- Closes the tray side of a delivery robot's front column. 1,500 a year.
- Datum: z from the floor, x from the centre; depth from the column's tray-side face, mm.
- A steel cross member lies 16 behind that face at each tray. Three ledges come out through the liner, 130 wide and 4 thick, tops at z 551, 761 and 971. Under each is a socket 18 wide and 6 high.
- M4 screws go from the tray side through slots in the cross members into the outer cover, at x ±110, z 355, 565 and 985.
- Sensors 5.6 in diameter look out at x 0, z 376, 586, 796 and 1,006.
- Between a deck cover ending at z 344 and a neck starting at z 1,051. The outer cover's edges are 268 apart down to z 403, then flare out to 308 apart at z 344.
- Warms by 20 K beside hot food. Splashes. No tray load.

Length is the problem: about 705 mm of ABS grows 705 x 0.00009 x 20 = 1.3 mm when it warms, and shrinkage in the mould varies too. I allow 1.5 mm each way. The liner hangs on the top ledge by the upper edge of that slot. Nearly all growth goes down, into a 1.9 mm gap above the deck cover, and the joint at the neck stays close.

Everything else must let it slide. The screw holes are slots 4.8 mm wide and 7 mm high, the ledge openings are 6 mm high for 4 mm of steel, and the sensor holes are 8.6 mm.

Six cups reach back to the cross members. Each screw head sits deep in its cup on a 3 mm floor, and clamps against steel without bending the face. The cups must let the heads slide too: bores of 10 mm at the floor would leave a 7.6 mm button head 1.2 mm each way, 0.3 mm less than I allow. So the bores are 10.6 mm there, which gives it the full 1.5 mm; the cups' walls are still 1.9 mm.

It is moulded with 3 mm walls, and its bevelled edges meet the outer cover. The mould opens square to the face, which forms all slots and cups directly.

The model, in build123d:

```python
"""Front liner. It hangs on the top ledge, and grows downward into a gap behind the lowest tray.

y is measured from the robot's middle: the tray-side face lies at y = -193, and depth behind it runs toward -y.
"""

from functools import cache
from math import asin, cos, degrees, radians, sin, tan
from build123d import *

FRONT, REAR, LEFT, RIGHT = -1, 1, 1, -1
SIDES = (LEFT, RIGHT)
WALL, SEAM, DRAFT = 3, 0.4, 1
HALF_W, HALF_L, CROWN_R, CORNER_R, SIDE_TAPER = 243, 268, 1300, 104, 2
TRIM_Z, TRIM_IN, TRIM_SLOPE, LID_Z, LINER_IN, LINER_Z, FLARE_X = 306, 16, 0.9, 315, 36, 344, 231
SEAM_X = {FRONT: 134, REAR: 100}
FLAT_X = {FRONT: 119, REAR: 87}
FACE_Y, COLUMN_TOP, REAR_TOP_R = {FRONT: -193, REAR: 213}, {FRONT: 1051, REAR: 1126}, 50
DISPLAY_Z = 770
MODULE = (216, 364, 9.5)
TRAY_Z = 341
TRAY_PITCH = 210
LEVELS = [TRAY_Z + k * TRAY_PITCH for k in range(4)]
LINK_BODY = (18, 6)
UPRIGHT_Y = {FRONT: -213, REAR: 227}
MEMBER_T = 4
LEDGE_W = 130
SENSOR_UP = 35
BOSS_X = {FRONT: 110, REAR: 76}
BOSS_UP = 14
GROWTH = 1.5
CROWN_END = degrees(asin((HALF_W * cos(radians(SIDE_TAPER)) - CORNER_R + (CROWN_R - HALF_L) * sin(radians(SIDE_TAPER))) / (CROWN_R - CORNER_R))) - SIDE_TAPER
CORNER_END = 90 - SIDE_TAPER
CORNER_X, CORNER_Y = (CROWN_R - CORNER_R) * sin(radians(CROWN_END)), HALF_L - CROWN_R + (CROWN_R - CORNER_R) * cos(radians(CROWN_END))


def slope(angle):
    return tan(radians(angle))


def corner(angle, inset):
    """The point of the plan's corner whose normal stands at that angle from the y axis."""
    return CORNER_X + (CORNER_R - inset) * sin(radians(angle)), CORNER_Y + (CORNER_R - inset) * cos(radians(angle))


def side_x(y, inset):
    return HALF_W - inset / cos(radians(SIDE_TAPER)) - abs(y) * slope(SIDE_TAPER)


def toward(point, way):
    """A place whose z axis points that way."""
    return Location(Plane(point, z_dir=way))


def at_y(y):
    return Plane.XZ.offset(-y)


def outline(plane, corners):
    """A face on that plane through corners (u, v) or (u, v, radius)."""
    with BuildSketch() as sketch:
        Polygon(*[c[:2] for c in corners], align=None)
        for u, v, r in (c for c in corners if len(c) > 2 and c[2]):
            fillet(sketch.vertices().sort_by_distance((u, v, 0))[0], r)
    return plane * sketch.face()


def both(half):
    """The corners of one half, and their mirror images."""
    return [*half, *[(-c[0], *c[1:]) for c in half[::-1]]]


def pane(plane, w, h, r, u=0, v=0):
    return outline(plane, [(u + i * w / 2, v + j * h / 2, r) for i, j in ((1, -1), (1, 1), (-1, 1), (-1, -1))])


def plan(inset):
    (ax, ay), (mx, my), (bx, by) = (corner(a, inset) for a in (CROWN_END, 45, CORNER_END))
    with BuildSketch() as sketch:
        with BuildLine():
            for s in SIDES:
                Polyline((s * bx, -s * by), (s * side_x(0, inset), 0), (s * bx, s * by))
                ThreePointArc((s * bx, s * by), (s * mx, s * my), (s * ax, s * ay))
                ThreePointArc((s * ax, s * ay), (0, s * (HALF_L - inset)), (-s * ax, s * ay))
                ThreePointArc((-s * ax, s * ay), (-s * mx, s * my), (-s * bx, s * by))
        make_face()
    return sketch.face()


def ruled(sections):
    return Solid.make_loft([s.outer_wire() for s in sections], ruled=True)


@cache
def tiers(*rows):
    """The plan lofted through rows of (inset, height)."""
    return ruled([Pos(0, 0, z) * plan(inset) for inset, z in rows])


def block(x0, x1, y0, y1, z0, z1):
    return Solid.make_box(abs(x1 - x0), abs(y1 - y0), abs(z1 - z0), Plane((min(x0, x1), min(y0, y1), min(z0, z1))))


def peg(place, d, length, draft=DRAFT):
    """A round boss or core that is d wide at its place, and grows along that place's z axis."""
    if not draft:
        return Solid.make_cylinder(d / 2, length, Plane(place))
    return Solid.make_cone(d / 2, d / 2 + length * slope(draft), length, Plane(place))


def trim_body(more=0):
    """All that lies behind the seam between white and dark."""
    knee = TRIM_Z + (LINER_IN - TRIM_IN) / TRIM_SLOPE
    return tiers((TRIM_IN + more - 0.3, TRIM_Z - 20), (TRIM_IN + more, TRIM_Z - 0.4 * more), (LINER_IN + more, knee - 0.4 * more), (LINER_IN + more + 0.4, LINER_Z + 2), (LINER_IN + more + 0.4, 1200))


def cover_bosses(end):
    """Where the liner's screws enter the white cover, looking into it; the display leaves no room for them at its level."""
    levels = [z for z in LEVELS if end == REAR or abs(z + BOSS_UP - DISPLAY_Z) > MODULE[1] / 2]
    return [toward((side * BOSS_X[end], UPRIGHT_Y[end], z + BOSS_UP), (0, end, 0)) for z in levels for side in SIDES]


def liner_body(end, sink):
    """The dark inner side of a column, flaring into the deck."""
    seam, bevel, face = SEAM_X[end], SEAM_X[end] - FLAT_X[end], FACE_Y[end]
    sections = []
    for y, less in ((end * 245, -1.5), (face + end * (bevel + sink / 2), 2), (face + end * sink, bevel - sink / 2)):
        less, top, floor = less + sink, COLUMN_TOP[end] + 30 * (end == FRONT), LID_Z - 2.5 - less - sink
        sections.append(outline(at_y(y), both([(260, 280), (260, floor), (seam - less, floor, FLARE_X - seam - 4 + less), (seam - less, top - less, (REAR_TOP_R - less) * (end == REAR))])))
    return ruled(sections)


def link_notch(z):
    """At a front ledge, where the tray's socket reaches into the column, and its pins pass."""
    w, high = LINK_BODY
    return block(-w / 2 - 1, w / 2 + 1, FACE_Y[FRONT] + 1, FACE_Y[FRONT] - 8, z - MEMBER_T - high - 1, z + 1.5)


end = FRONT

inward, depth = (0, -end, 0), abs(UPRIGHT_Y[end] - FACE_Y[end]) - MEMBER_T
cups = [place * Pos(0, 0, -MEMBER_T) * Rot(180, 0, 0) for place in cover_bosses(end)]
with BuildPart() as liner:
    add(liner_body(end, 0) & trim_body())
    add(liner_body(end, WALL), mode=Mode.SUBTRACT)
    add(block(-300, 300, -300, 300, LINER_Z + SEAM / 2 + GROWTH, COLUMN_TOP[end] + (5 if end == REAR else -SEAM / 2)), mode=Mode.INTERSECT)
    add([peg(place, 14.4, depth - 0.5) for place in cups])
    add([peg(place * Pos(0, 0, WALL), 7.6 + 2 * GROWTH, depth) for place in cups], mode=Mode.SUBTRACT)  # the screw's head slides in it
    add([Solid.extrude(pane(at_y(cup.position.Y), 4.8, 4 + 2 * GROWTH, 2.3, cup.position.X, cup.position.Z), (0, -end * WALL, 0)) for cup in cups], mode=Mode.SUBTRACT)
    add([Solid.extrude(pane(at_y(FACE_Y[end] - end), LEDGE_W + 2, MEMBER_T + 2, 0.5, 0, z - MEMBER_T / 2 - 0.8 * (z == LEVELS[-1])), (0, end * 6, 0)) for z in LEVELS[1:]], mode=Mode.SUBTRACT)
    if end == FRONT:
        add([link_notch(z) for z in LEVELS[1:]], mode=Mode.SUBTRACT)
        with Locations(*[toward((0, FACE_Y[end], z + SENSOR_UP), inward) for z in LEVELS]):
            Hole(2.8 + GROWTH, WALL)

result = liner.part
```
